A ball-screw lift raises the cutter of an ice milling robot, and this part closes its top: it holds the screw's thrust housing and the servo that turns the screw by belt. From the screw's axis, the housing below has a 58 mm flange with four M5 threads on a 46 mm circle and a 28 mm bearing, above which a 21 mm nut turns; 80 mm behind stands the top edge of a 12 mm upright plate with M6 threads at ±45 mm and 4 mm dowels at ±30 mm, at 102 mm a frame pad, shimmed to the same level, has M8 threads at ±14 mm, and at 148 mm hangs the servo, with a 30 mm spigot, two M4 screws at ±23 mm and 3 mm of belt adjustment. A belt guard stands on top with two M5 screws 40 mm behind the axis at ±41 mm, the screw can pull down with 2,000 N, the air is cold and wet, and 20 are made yearly.

The screw must line up with its nut, so position matters more here than strength. One dowel enters a reamed hole. The other enters a slot 1 mm longer and 0.03 mm wider than itself, which stops rotation without fighting the first. A recess 2 mm deep in the underside centres the thrust housing's flange.

I use 12 mm aluminium 6061-T6, laser-cut, with recess, holes and slots made on the mill. The plate is 110 mm wide at the upright and narrows toward both ends.

At 2,000 N the moment over the upright is 2,000 × 80 mm = 160 N·m. About 88 mm of width is left between the holes there, so the stress is 160,000 / 2,112 = 76 MPa, far below yield.

The servo's spigot and both its screws sit in slots with 3 mm of travel, so sliding the motor tightens the belt. The guard's M5 holes are tapped.

CAD program (OpenSCAD, mm):

```openscad
// Head plate. The origin lies on the cutter's spindle, 150 mm ahead of the screw's axis; y runs to the back, and z = 0 is the underside.

$fn = 96;
eps = 0.01;

CUT_Y = 85;
CLEAR_4 = 4.5;
CLEAR_5 = 5.5;
CLEAR_6 = 6.6;
CLEAR_8 = 9;
LIFT_DOWEL = 4;
DOWEL_SLOT = [1, 0.03];  // the second dowel of each pair stands in a slot that points at the first: so much longer and wider than the dowel
TUBE = 30;
CROSS_Y = [-385, -245, 337, 395];
TOWER_CAP_X = [-14, 14];
SHIM = 1;  // a pack of shim rings lies on each screw between lift and tower; they are chosen to set the disc level under its own weight
THICK = 12;
SCREW_Y = 150;
LIFT_PLATE_Y = CROSS_Y[2] - TUBE / 2 - SHIM - THICK - CUT_Y;  // front face
HEAD_DOWEL_X = [-30, 30];

// the thrust bearing's flange is piloted in the head plate
THRUST_FLANGE = 58;
THRUST_CIRCLE = 46;
THRUST_NECK = 24;
THRUST_PILOT = 2;

LIFT_BELT_CENTRES = 147.8;
SERVO_SLIDE = 3;
SERVO_Y = SCREW_Y + LIFT_BELT_CENTRES;
SERVO_CIRCLE = 46;
SERVO_SPIGOT = 30;
HEAD_PLATE = [110, 116, 328];  // width, front, back
HEAD_SCREW_X = [-45, 45];
HOOD_SCREWS = [[-41, 190], [41, 190]];
HEAD_SCREW_Y = LIFT_PLATE_Y + THICK / 2;

function bolt_circle(d, at = [0, 0], angles = [45, 135, 225, 315]) =
    [for (a = angles) at + d / 2 * [cos(a), sin(a)]];

// The corners of an outline that is symmetric about y, from those of its right half.
function both_sides(half) =
    concat(half, [for (i = [len(half) - 1 : -1 : 0]) [-half[i][0], half[i][1], half[i][2]]]);

// A convex outline through [x, y, radius] corners, counter-clockwise.
module rounded_outline(corners, steps = 24) {
    n = len(corners);
    polygon([
        for (i = [0 : n - 1])
            let (
                c = corners[i],
                before = corners[(i + n - 1) % n],
                after = corners[(i + 1) % n],
                heading = atan2(c[1] - before[1], c[0] - before[0]),
                turn = (atan2(after[1] - c[1], after[0] - c[0]) - heading + 360) % 360,
                start = heading - 90,
                middle = start + turn / 2,
                centre = [c[0], c[1]] - c[2] / cos(turn / 2) * [cos(middle), sin(middle)]
            )
            for (k = [0 : steps])
                let (a = start + turn * k / steps)
                centre + c[2] * [cos(a), sin(a)]
    ]);
}

// A thread is drawn at its major diameter.
module holes(places, d) {
    for (p = places) translate(p) circle(d = d);
}

// A slot along x, from the distance between its end centres and its width.
module slot(centres, d) {
    hull()
        for (x = [-centres / 2, centres / 2]) translate([x, 0]) circle(d = d);
}

// For two dowels in a row along x: the hole locates the plate, and the slot keeps it from turning.
module hole_and_slot(places, d) {
    holes([places[0]], d);
    translate(places[1])
        slot(DOWEL_SLOT[0] - DOWEL_SLOT[1], d + DOWEL_SLOT[1]);
}

module outline() {
    width = HEAD_PLATE[0];
    front = HEAD_PLATE[1];
    back = HEAD_PLATE[2];
    rounded_outline(both_sides([
        [34, front, 12],
        [width / 2, HEAD_SCREW_Y - 25, 20],
        [width / 2, HEAD_SCREW_Y + 25, 20],
        [30, back, 10]
    ]));
}

difference() {
    linear_extrude(THICK)
        difference() {
            outline();
            holes([[0, SCREW_Y]], THRUST_NECK);
            hole_and_slot([for (x = HEAD_DOWEL_X) [x, HEAD_SCREW_Y]], LIFT_DOWEL);
            holes(bolt_circle(THRUST_CIRCLE, [0, SCREW_Y]), CLEAR_5);
            holes(HOOD_SCREWS, 5);
            holes([for (x = HEAD_SCREW_X) [x, HEAD_SCREW_Y]], CLEAR_6);
            holes([for (x = TOWER_CAP_X) [x, CROSS_Y[2] - CUT_Y]], CLEAR_8);

            // the servo slides, to tighten its belt
            translate([0, SERVO_Y]) {
                rotate(90) slot(SERVO_SLIDE, SERVO_SPIGOT + 0.2);
                for (p = bolt_circle(SERVO_CIRCLE, angles = [0, 180]))
                    translate(p) rotate(90) slot(SERVO_SLIDE, CLEAR_4);
            }
        }

    // pilot for the thrust bearing's flange
    translate([0, SCREW_Y, -eps])
        cylinder(d = THRUST_FLANGE, h = THRUST_PILOT + eps);
}
```
